- One of two identical gripper jaws on a small robot arm; the other is turned half round about the servo's axis. 400 a year.
- Datum: that axis, y along the slide, z up.
- Slides 13 mm outward in a dovetail groove under the housing: 24.3 mm wide at its roof (z = 1.55), 21.2 mm at its mouth (z = -2), reaching 27 mm to each side.
- Driven by a pinion on the axis: 10 teeth, module 1, 20 degrees, profile shift 0.3, from z = -7.5 to -1.7, 12.3 mm across the tips.
- Beside the pinion, a post 3.6 mm wide stands 9.2 mm from the axis, with a lip at z = -7.6, to back whatever meshes there.
- The servo's boss hangs through the groove's roof to z = -0.2: 11.6 mm across on the axis, with a lobe 5.2 mm across centred on x = 6 (x = -6 for the other jaw).
- Carries a foam pad, 19 x 11 x 2, centred on z = -17.5; the pads must be able to meet at y = 0.
- Force: 5 N at the pad.

Slide, finger and rack are one print, so nothing can work loose between pinion and pad. The dovetail has 0.25 mm of play at each flank and is 27.5 mm long. Fully open, 10.5 mm of it is still in the groove; that is where the jaw rocks most.

The rack reaches about 18 mm past the axis, enough for the 13 mm stroke, and runs through a slot in the other jaw with 0.7 mm above and 1.2 below. Its tip and the slot's mouth are chamfered so that they find each other. The rack is 9 mm from axis to back, so the post holds it in mesh, and a bevel on its lower edge rides on the lip. The rack's teeth take all the backlash, 0.25 mm.

The finger is 4.5 mm thick at its tip, with a cove and two ribs behind it.

PLA, printed on the dovetail's back, with supports under the rack, in the slot and in the room for the pinion. The floor of these two, at z = -8.7, prints as a ceiling with two free edges.

The part in FreeCAD (millimetres):

```python
"""Jaw. The near jaw, with its origin on the servo's axis."""

import math
import FreeCAD as App
import Part
from FreeCAD import Vector

LEDGE_Z = -2
DOVETAIL_TOP = 1.3
DOVETAIL_HALF = 11.9
JAW_HALF = 10
JAW_FACE, JAW_END, JAW_TIP_Z, JAW_BODY_Z = 2.5, 31, -24, -9.5
MODULE, PINION_TEETH, PINION_SHIFT, BACKLASH = 1, 10, 0.3, 0.25   # the racks take all the backlash
ADDENDUM, DEDENDUM = 0.85, 1.1                                    # stub teeth, with tips a bead wide
RACK_BACK, RACK_BEVEL, RACK_LEAD = 9, 1.2, 1
RACK_ROOM = (0.7, 1.2)                                            # over and under a rack in the other jaw's slot
GEAR_TOP, GEAR_BOTTOM = -1.7, -7.5

XY = App.Placement()
XZ = App.Placement(Vector(0, 0, 0), App.Rotation(Vector(1, 0, 0), 90))    # normal -y
YZ = App.Placement(Vector(0, 0, 0), App.Rotation(Vector(1, 1, 1), 120))   # normal +x


def prism(points, low, high, plane=XY):
    """A polygon on a plane, from low to high along the plane's normal."""
    corners = [Vector(x, y, low) for x, y in points]
    outline = Part.Face(Part.makePolygon(corners + corners[:1]))
    solid = outline.extrude(Vector(0, 0, high - low))
    solid.Placement = plane
    return solid


pitch, line = math.pi * MODULE, MODULE * (PINION_TEETH / 2 + PINION_SHIFT)
flank = math.tan(math.radians(20))
tooth = [(line + h * MODULE, s * (pitch / 4 - BACKLASH / 2 + h * MODULE * flank)) for h, s in ((DEDENDUM, -1), (-ADDENDUM, -1), (-ADDENDUM, 1), (DEDENDUM, 1))]
teeth = [(x, y + (k + 0.5) * pitch) for k in range(-1, 6) for x, y in tooth]
tip, finger, roof, floor = teeth[-1][1], -JAW_FACE - 4.5, GEAR_TOP + RACK_ROOM[0], GEAR_BOTTOM - RACK_ROOM[1]

dovetail = [(JAW_HALF, JAW_TIP_Z), (JAW_HALF, LEDGE_Z), (DOVETAIL_HALF, DOVETAIL_TOP - 0.5), (DOVETAIL_HALF, DOVETAIL_TOP)]
jaw = prism(dovetail + [(-x, z) for x, z in dovetail[::-1]], JAW_FACE, JAW_END, XZ)

# the cove under the slide, and a deeper scoop between its two ribs
for half, start, knee, foot in ((JAW_HALF, (-JAW_END, JAW_BODY_Z - 1.5), (-13.5, -13.6), (finger, JAW_TIP_Z + 2)),
                                (JAW_HALF - 2, (-JAW_END, JAW_BODY_Z), (-12.5, -11.5), (finger, JAW_TIP_Z + 6))):
    bend = Vector(-half, -21, start[1])
    arc = Part.Arc(bend, Vector(-half, *knee), Vector(-half, *foot)).toShape()
    sides = Part.makePolygon([Vector(-half, *foot), Vector(-half, finger, JAW_TIP_Z), Vector(-half, -JAW_END, JAW_TIP_Z), Vector(-half, *start), bend])
    jaw = jaw.cut(Part.Face(Part.Wire([arc] + sides.Edges)).extrude(Vector(2 * half, 0, 0)))

# room for pinion, servo and the other jaw's rack
jaw = jaw.cut(Part.makeCylinder(line + 1.5 * MODULE, DOVETAIL_TOP - floor, Vector(0, 0, floor)))
mouth, end = -JAW_FACE - RACK_LEAD, -tip - 1.5
jaw = jaw.cut(Part.makeBox(2 * DOVETAIL_HALF, -mouth, DOVETAIL_TOP - roof, Vector(-DOVETAIL_HALF, mouth, roof)))
slot = [(end, floor), (mouth, floor), (-JAW_FACE, floor - RACK_LEAD), (-JAW_FACE, roof), (mouth, roof + RACK_LEAD), (mouth - RACK_LEAD, roof), (end, roof)]
jaw = jaw.cut(prism(slot, -DOVETAIL_HALF, 1.4 * MODULE - line, YZ)).removeSplitter()

# the rack, with a chamfered tip and a bevel that runs on the guide's lip
rack = prism([(RACK_BACK, -8), (RACK_BACK, tip - RACK_LEAD), (RACK_BACK - RACK_LEAD, tip), *teeth[::-1], (teeth[0][0], -8)], GEAR_BOTTOM, GEAR_TOP)
jaw = jaw.fuse(rack).removeSplitter()
for z, way in ((GEAR_BOTTOM, 1), (GEAR_TOP, -1)):
    jaw = jaw.cut(prism([(tip - RACK_LEAD, z), (tip, z), (tip, z + way * RACK_LEAD)], 0, RACK_BACK, YZ))
jaw = jaw.cut(prism([(RACK_BACK - RACK_BEVEL, GEAR_BOTTOM), (RACK_BACK, GEAR_BOTTOM), (RACK_BACK, GEAR_BOTTOM + RACK_BEVEL)], -tip, JAW_FACE, XZ))

result = jaw.removeSplitter()
Part.show(result)
```
